This foot carries a robot arm on a pedestal and takes up to 1,150 N m of tilt or twist, indoors at IP54; 1,000 are needed a year. From the foot's centre, with x to the rear, the 270 mm pedestal plate has 8 mm pins at x = ±100 mm and six M10 threads on a 210 mm circle from 30°, while at z = 100 mm sits a flange 172 mm across and 8 mm thick, with a 139.9 × 11 mm spigot, sixteen M6 × 20 screws on a 162 mm circle from 0° and a 4 mm pin at radius 81 mm and 11.25°, under a turning housing of Ø184. At rest the housing's zero mark stands at 210°, and its Ø183 side branch runs out over the pedestal's bolts, with its underside at z = 123.5 mm. Wires come down the middle to a bought M23 socket at the rear (35 mm square flange, four M3 on a 40 mm circle, 26 mm body), and a bought 180 × 12 mm rubber-covered cap shuts the foot.

The pedestal's bolts lie 13 mm outside the turning housing's rim, so a straight key can reach them from above, save the two or three that lie under the side branch; 98 mm is free over their heads, which is enough for an angled key. I flare the foot to Ø240 and sink six open pockets into the flare; the metal between them stays as ribs. Tilt loads the worst bolt with 4 × 1,150 / (6 × 0.21) = 3.7 kN, and 13 mm of metal lies under each washer.

At 1,000 a year a gravity die casting in A356 suits this shape. The inside narrows upward from 176 to 166 mm, so a steel core can be drawn out below. The top flange is 20 mm thick, which keeps the M6 holes blind.

One pin enters a round hole and the other a 13 mm slot, which forgives errors in their spacing. A Ø50 flat is cut into the flare for the socket. The foot is bored to 180 mm, 13 mm deep, so the end cap sits 1 mm inside. Outer faces are painted.

The model, in build123d:

```python
"""Base."""

import math
from dataclasses import dataclass
from typing import NamedTuple
from build123d import *

class Screws(NamedTuple):
    """A circle of n places for socket screws M m x length; the first stands at the angle start. only: the places that are taken, if not all."""
    pcd: float
    n: int
    m: float
    length: float
    start: float = 0
    only: tuple = ()

    def angles(self):
        return [self.start + 360 * k / self.n for k in self.only or range(self.n)]

    def spots(self):
        return [polar(self.pcd / 2, angle) for angle in self.angles()]


class Seat(NamedTuple):
    """A face that a flange is screwed to: pilot bore, tapped circles, their depth, and the dowel's radius and angle."""
    pilot: float
    pilot_depth: float
    circles: tuple = ()
    thread: float = 0
    dowel: tuple = ()


def polar(r, angle, *z):
    return (r * math.cos(math.radians(angle)), r * math.sin(math.radians(angle)), *z)


SHOULDER_HEIGHT = 215
PITCH = {2: 0.4, 2.5: 0.45, 3: 0.5, 4: 0.7, 5: 0.8, 6: 1, 8: 1.25, 10: 1.5, 12: 1.75}
CLEAR = {2: 2.4, 2.5: 2.9, 3: 3.4, 4: 4.5, 5: 5.5, 6: 6.6, 8: 9, 10: 11, 12: 13}
SINK = 0.5  # a counterbore is this much deeper than its head, and twice this wider
DOWEL_D = 4
DOWEL_IN = 6
DOWEL_TIGHT = 3.98
LEAD_IN, EDGE_BREAK = 0.5, 0.3  # chamfer on seats, spigots and cast rims; on other cut edges that a hand meets
CORE_R = 3  # inside corners of the castings
TUBE_TIGHT = 0.03
MARK_D, MARK_L, MARK_DEEP = 2, 3, 0.7  # zero marks at the seams
SEAL_W = 4
BEARING_W, BEARING_BOSS, WAVE_H = 7, 3, 1.5  # shaft bearings, the wall round them, the fitted height of their wave washer
WAVE_W, WAVE_PLAY = 3, 0.5  # the washer's strip, and its play in the bearing's seat
CAM_RELIEF, COLLAR_RELIEF = 0.5, 1  # the front plate stands back from the wave generator, and from the rotor's collar
STOP_T = 0.85
STOP_LAND = 1.3
CAP_CORD, SQUEEZE = 2, 0.8  # the cap's O-ring, and the share of the cord that its gland leaves
REGISTER = 2
MOUNT_PLACES, CARRIER_PLACES, LUG_PLACES = (1, 2, 3, 5, 6, 8, 9, 10), (0, 4, 7, 11), (2, 6, 9, 10)  # of twelve; uneven, so that all fits one way only
SHIM_T = 0.15  # friction shim under the flexspline's boss
WINDING_RIM = 3
CAM_WEB = 5
RING_T = 1.5
RING_GAP = 1
RING_CUP = 4
HEAD_T, HEAD_W, HEAD_SINK, TAIL_W, TAIL_LIP = 3, 13, 1.5, 4, 1  # read head and tail bearing in the encoder plate
ENCODER_SCREW = (2, 6)
SHEET_T = 2
SPACER_H = 4
BOARD_SCREW = (3, 16)


@dataclass(eq=False)
class Size:
    """One size of joint module. Its axis is z, from the seam at z = 0 toward the cap; the branch points along +x."""
    name: str
    d: float  # housing
    front: float  # seam to the branch's axis
    back: float  # branch's axis to the cap
    branch: float  # joint's axis to the branch's face
    blend: float
    wall: float
    mouth: float
    seat: Seat  # on the branch
    seat_t: float
    tip_screws: Screws | None  # from inside the branch into an arm tube
    ring_d: float  # cap ring
    ring_h: float
    cap_d: float
    cap_screws: Screws
    o_ring: float  # free bore; it is stretched on
    ledge_t: float  # the housing's ledge, which the drive unit is screwed to
    mount_screws: Screws
    lug_w: float  # lugs for the heat plate and the board
    flange_d: float  # output flange
    flange_t: float
    spigot: tuple  # diameter, length
    flange_screws: Screws
    dowel: tuple
    hub_screws: Screws
    roller: tuple  # crossed roller bearing: outside, pitch circle, width, roller
    roller_flange: float  # on its outer ring, for the gear screws
    gear: int  # strain wave size: pitch circle in tenths of an inch
    ratio: int
    spline: tuple  # circular spline: outside, width
    boss: tuple  # flexspline's boss: outside, thickness
    case: tuple  # gear case: bore, length
    clamp_t: float
    flex_screws: Screws
    gear_screws: Screws
    cam_screws: Screws
    plate_d: float  # front plate
    plate_t: float
    tube: tuple  # cable tube: outside, wall
    tail_d: float  # its bearing
    shaft_d: float
    bearing_d: float
    wave: tuple  # its wave washer: thickness, waves, free height
    seal: tuple  # shaft seal: track, outside
    tube_seal_d: float
    motor: tuple  # stator outside, stator bore, rotor bore, stack, end winding
    carrier_wall: float
    carrier_t: float
    floor_t: float
    lead_slot: float  # way out for the motor's leads
    carrier_screw: tuple
    brake: tuple  # outside, height
    brake_screws: Screws
    pillars: Screws
    board_d: float
    pad: tuple  # gap pad between the bridge and the heat plate; the board presses 0.5 into it
    pad_y: float
    motor_nm: float
    brake_nm: float
    rated: float  # N m at the joint: within the motor's torque at 80% and the gear's limit for the mean load
    peak: float  # the gear's limit at start and stop
    speed: float
    key_start: float | None = None  # where the gear overhangs the flange screws, holes through it let the key in
    tube_tight: float = TUBE_TIGHT  # more in an aluminium flange, whose seat widens as it warms

    def __post_init__(self):
        self.length = self.front + self.back
        self.branch_d = self.d - 1
        self.cup_d = 2.54 * self.gear
        self.tube_bore = self.tube[0] - 2 * self.tube[1]
        self.stator_d, self.gap_d, self.rotor_bore, self.stack, self.winding = self.motor
        self.carrier_d = self.stator_d + 2 * self.carrier_wall
        self.coil_room = (self.bearing_d + 2 * BEARING_BOSS, self.stator_d - 2 * WINDING_RIM + 2)
        self.ledge_bore = self.carrier_d + 1
        self.plate_h = CAM_RELIEF + SEAL_W + WAVE_H + BEARING_W
        self.plate_boss = self.plate_h - COLLAR_RELIEF
        self.wave_d = self.bearing_d - WAVE_PLAY
        self.wave_bore = self.wave_d - 2 * WAVE_W
        self.flats, self.head_d = self.shaft_d - 2, self.shaft_d + 2 * HEAD_W
        self.cap_spigot = self.mouth - 0.5
        self.gland_d = self.cap_spigot + 2 * SQUEEZE * CAP_CORD
        self.carrier_screws = Screws(self.mount_screws.pcd, self.mount_screws.n, *self.carrier_screw, self.mount_screws.start, CARRIER_PLACES)
        self.ring_screws, self.head_screws = Screws(self.cam_screws.pcd, 3, *ENCODER_SCREW, 90), Screws(self.head_d - 5, 3, *ENCODER_SCREW, 90)
        self.board_screws = Screws(self.board_d - 8, 12, *BOARD_SCREW, 0, LUG_PLACES)
        self.key_holes = [] if self.key_start is None else self.flange_screws._replace(start=self.key_start).spots()
        # stations along the axis
        self.z_roller = self.flange_t - 1
        self.z_flex = self.z_roller + self.roller[2] - 1 + SHIM_T
        self.z_case = self.z_roller + self.roller[2] + self.roller_flange
        self.z_spline = self.z_case + self.case[1]
        self.z_plate = self.z_spline + self.spline[1]
        self.z_shaft = self.z_plate - 0.5 - REGISTER
        self.z_tube_seal = self.z_shaft - CAM_WEB - self.cam_screws.m - SINK
        self.z_bearing = self.z_plate + self.plate_h - BEARING_W
        self.z_carrier = self.z_plate + self.plate_t
        self.z_ledge = self.z_carrier + self.carrier_t
        self.z_mount = self.z_ledge + self.ledge_t
        self.z_stack = max(self.z_carrier + REGISTER, self.z_plate + self.plate_h + 1) + 0.5
        self.z_floor = self.z_stack + self.stack + self.winding + 1
        self.z_brake = self.z_floor + self.floor_t
        self.z_rear = self.z_brake - BEARING_W
        self.z_stop = self.z_brake - STOP_LAND - STOP_T
        self.z_ring = self.z_brake + self.brake[1] + RING_GAP
        self.z_tail = self.z_ring - RING_CUP
        self.z_head = self.z_ring + RING_T + RING_GAP
        self.z_encoder = self.z_head + HEAD_T - HEAD_SINK
        self.z_tube = (2 - self.spigot[1], self.z_head + HEAD_T + TAIL_W)
        self.z_heat = self.z_tube[1] + TAIL_LIP + 1
        self.z_board = self.z_heat + SHEET_T + SPACER_H


SHOULDER = Size(
    "Shoulder", d=184, front=115, back=104, branch=106, blend=14, ring_d=189, ring_h=9, cap_d=152, cap_screws=Screws(174, 4, 3, 8, 50),
    wall=6, mouth=164, o_ring=160, seat=Seat(140, 12, (Screws(162, 16, 6, 20),), 14, (81, 11.25)), seat_t=20, tip_screws=None,
    ledge_t=14, mount_screws=Screws(141, 12, 10, 35, 15, MOUNT_PLACES), lug_w=16,
    flange_d=172, flange_t=8, spigot=(140, 11), flange_screws=Screws(162, 16, 6, 20), dowel=(81, 11.25), hub_screws=Screws(90, 8, 10, 20, 22.5),
    roller=(150, 123, 28, 11), roller_flange=12, gear=45, ratio=160, spline=(155, 19), boss=(72, 5), case=(122, 18), clamp_t=4,
    flex_screws=Screws(54, 8, 12, 25), gear_screws=Screws(140, 12, 8, 55), cam_screws=Screws(38, 6, 4, 12),
    plate_d=156, plate_t=16, tube=(30, 1.5), tail_d=37, shaft_d=50, bearing_d=65, wave=(0.6, 4, 3.4), seal=(45, 52), tube_seal_d=47, motor=(115, 87, 72, 50, 6.5),
    carrier_wall=4, carrier_t=6, floor_t=7, lead_slot=20, carrier_screw=(6, 16), brake=(102, 19), brake_screws=Screws(91, 3, 4, 20, 105),
    pillars=Screws(112, 4, 3, 8, 60), board_d=160, pad=(44, 28, 4.5), pad_y=-42, motor_nm=8.2, brake_nm=8, rated=815, peak=1147, speed=120)
BASE_D, BASE_H, BASE_RIM, BASE_NECK = 240, SHOULDER_HEIGHT - SHOULDER.front, 18, 9
BASE_TURN = 60  # its socket, on +x, stands at the back
FOOT_BOLTS = Screws(210, 6, 10, 30, 30)
POCKET_FLOOR, POCKET_BACK, POCKET_NOSE, POCKET_FLARE = 14, 11, 20, 38
WASHER_SEAT = (21, 1)  # spot face for an ISO 7089 M10 washer
BASE_ROOM = (176, 166)  # inside, at the foot and under the top flange
BASE_PLUG = (180, 12)
BASE_PLUG_SINK = 1
FOOT_PIN, FOOT_SLOT, FOOT_PIN_SPAN, FOOT_PIN_DEEP = 8, 13, 200, 9
INLET_Z, INLET_X, INLET_FACE, INLET_HOLE, INLET_OUT = 42, 100, 50, 27, 22  # M23 hybrid socket; the bus's plug passes its hole
INLET_SCREWS = Screws(40, 4, 3, 10, 45)
DOWN = (Align.CENTER, Align.CENTER, Align.MAX)
FLIP = Rot(180, 0, 0)


def chamfered(corners):
    """The points (r, z) of a turned outline; a third number on a corner is its chamfer."""
    points = []
    for k, (r, z, *size) in enumerate(corners):
        for other in (corners[k - 1], corners[(k + 1) % len(corners)]) if size else ():
            share = size[0] / math.dist((r, z), other[:2])
            points.append((r + (other[0] - r) * share, z + (other[1] - z) * share))
        points += [] if size else [(r, z)]
    return points


def section(corners):
    with BuildSketch(Plane.XZ) as half:
        with BuildLine():
            Polyline(*chamfered(corners), close=True)
        make_face()
    return half.sketch


def drill(face, spots, d, depth):
    """Holes into the face that looks along the z of the location."""
    with Locations(*[face * Pos(*spot) for spot in spots]):
        Cylinder(d / 2, depth, align=DOWN, mode=Mode.SUBTRACT)


def core_depth(m, thread):
    return thread + 2 * PITCH[m]


def tap(face, spots, m, thread):
    drill(face, spots, m, thread)
    drill(face, spots, m - PITCH[m], core_depth(m, thread))


def seat_holes(face, seat):
    for circle in seat.circles:
        tap(face, circle.spots(), circle.m, seat.thread)
    drill(face, [polar(*seat.dowel)], DOWEL_TIGHT, DOWEL_IN)
    drill(face, [polar(*seat.dowel)], DOWEL_D - 0.2, DOWEL_IN + 1)


def countersink(face, spots, d, size=EDGE_BREAK):
    with Locations(*[face * Pos(*spot) for spot in spots]):
        Cone(d / 2, d / 2 + size, size, align=DOWN, mode=Mode.SUBTRACT)


def pilot_bore(face, seat):
    drill(face, [(0, 0)], seat.pilot, seat.pilot_depth)
    countersink(face, [(0, 0)], seat.pilot, LEAD_IN)


def mark_spots(d, angles):
    return [polar(d / 2 + MARK_D / 2 - MARK_DEEP, angle) for angle in angles]


BASE_TOP, INLET = Pos(0, 0, BASE_H), Pos(INLET_X, 0, INLET_Z) * Rot(0, 90, 0)
PLUG_SEAT = Seat(BASE_PLUG[0], BASE_PLUG[1] + BASE_PLUG_SINK)


def bolt_pocket():
    with BuildPart() as pocket:
        for z in (POCKET_FLOOR, BASE_H):
            nose = POCKET_NOSE + (z - POCKET_FLOOR) * math.tan(math.radians(1))
            (x, y), (u, v) = polar(nose, 90 + POCKET_FLARE), polar(2 * POCKET_NOSE, POCKET_FLARE)
            with BuildSketch(Plane.XY.offset(z)):
                with BuildLine():
                    ThreePointArc((x, y), (-nose, 0), (x, -y))
                    Polyline((x, -y), (x + u, -y - v), (x + u, y + v), (x, y))
                make_face()
        loft(ruled=True)
        fillet(pocket.edges().group_by(Axis.Z)[0].sort_by(Axis.X)[:3], CORE_R / 2)
    return pocket.part


def base_casting(stock=0):
    """The flared foot with its bolt pockets, and stock on both faces; 2 degrees of draft, 1 in the pockets."""
    draft, foot, neck, flange = math.tan(math.radians(2)), BASE_D / 2, SHOULDER.d / 2, BASE_H - SHOULDER.seat_t
    eye = SHOULDER.seat.pilot / 2 - 2
    with BuildPart() as base:
        revolve(section([(BASE_ROOM[0] / 2 + stock * draft, -stock), (foot + stock * draft, -stock), (foot - BASE_RIM * draft, BASE_RIM), (neck + BASE_NECK * draft, BASE_H - BASE_NECK),
                         (neck - stock * draft, BASE_H + stock), (eye - stock * draft, BASE_H + stock), (eye + SHOULDER.seat_t * draft, flange), (BASE_ROOM[1] / 2, flange, 4),
                         (BASE_ROOM[0] / 2 - BASE_RIM * draft, BASE_RIM)]), Axis.Z)
        fillet([e for e in base.edges().filter_by(GeomType.CIRCLE) if e.radius > neck and 1 < e.center().Z < BASE_H - 1], 20)
        with PolarLocations(FOOT_BOLTS.pcd / 2 - POCKET_BACK + POCKET_NOSE, FOOT_BOLTS.n, FOOT_BOLTS.start):
            add(bolt_pocket(), mode=Mode.SUBTRACT)
    return base.part


with BuildPart() as base:
    add(base_casting())
    chamfer([edge for k in (0, -1) for edge in base.faces().sort_by(Axis.Z)[k].outer_wire().edges()], LEAD_IN)
    drill(FLIP, FOOT_BOLTS.spots(), CLEAR[FOOT_BOLTS.m], POCKET_FLOOR)
    countersink(FLIP, FOOT_BOLTS.spots(), CLEAR[FOOT_BOLTS.m])
    drill(Pos(0, 0, POCKET_FLOOR + CORE_R), FOOT_BOLTS.spots(), WASHER_SEAT[0], WASHER_SEAT[1] + CORE_R)
    drill(FLIP, [(FOOT_PIN_SPAN / 2, 0)], FOOT_PIN, FOOT_PIN_DEEP)
    countersink(FLIP, [(FOOT_PIN_SPAN / 2, 0)], FOOT_PIN)
    with BuildSketch():
        with Locations((-FOOT_PIN_SPAN / 2, 0)):
            SlotOverall(FOOT_SLOT, FOOT_PIN)
    extrude(amount=FOOT_PIN_DEEP, mode=Mode.SUBTRACT)
    pilot_bore(FLIP, PLUG_SEAT)
    pilot_bore(BASE_TOP, SHOULDER.seat)
    seat_holes(BASE_TOP, SHOULDER.seat)
    drill(BASE_TOP, mark_spots(SHOULDER.d, (270 - BASE_TURN,)), MARK_D, MARK_L)
    drill(INLET * FLIP, [(0, 0)], INLET_FACE, INLET_OUT)
    chamfer(base.edges(Select.LAST).filter_by(GeomType.BSPLINE), EDGE_BREAK)
    drill(INLET, [(0, 0)], INLET_HOLE, INLET_OUT)
    tap(INLET, INLET_SCREWS.spots(), INLET_SCREWS.m, INLET_SCREWS.length - 2)

result = base.part
```
